A ladling robot of about 600 kg is craned into place on three slings, one of which hooks into an M20 eye bolt with a 40 mm collar and 30 mm of thread; this part anchors that bolt to the inner face of an upright steel plate 12 mm thick, level with the plate's top edge. If the other two slings go slack, the whole 6 kN hangs plumb from this eye. Two motor mounts on the same plate leave a gap of 109 mm for it, and the yearly need is 40.

The plate is too thin to take an M20 thread from above, so the bolt needs a block beside it. A piece sawn from S235 flat bar welds readily to the plate, and needs only a tapped hole.

It is 46 mm deep from the plate, 40 wide and 50 high. The 40 mm width carries the bolt's whole collar and leaves 10 mm beside the thread. The thread is 34 mm deep for 30 mm of bolt, so the collar seats before the bolt bottoms, and 11 mm of steel remains under the core hole.

The bolt's axis stands 23 mm off the plate. With 6 kN on it, the moment at the welded face is 138 N m, which gives 138,000 / (40 × 50² / 6) = 8 MPa in the block.

The part in CadQuery (millimetres):

```python
"""Eye boss."""

import cadquery as cq

PITCH = {3: 0.5, 4: 0.7, 5: 0.8, 6: 1, 8: 1.25, 10: 1.5, 12: 1.75, 16: 2, 20: 2.5}
EYE_BOSS = (46, 40, 50)


def drilled(body, places, d, depth):
    return (
        body.faces(">Z")
        .workplane(origin=(0, 0, 0))
        .pushPoints(places)
        .hole(d, depth)
    )


def tapped(body, places, d, depth):
    """A blind thread, with its core hole two pitches deeper."""
    body = drilled(body, places, d, depth)
    return drilled(body, places, d - PITCH[d], depth + 2 * PITCH[d])


length, width, height = EYE_BOSS
boss = cq.Workplane("XY").rect(length, width).extrude(-height)
boss = tapped(boss, [(0, 0)], 20, 34)

result = boss
```
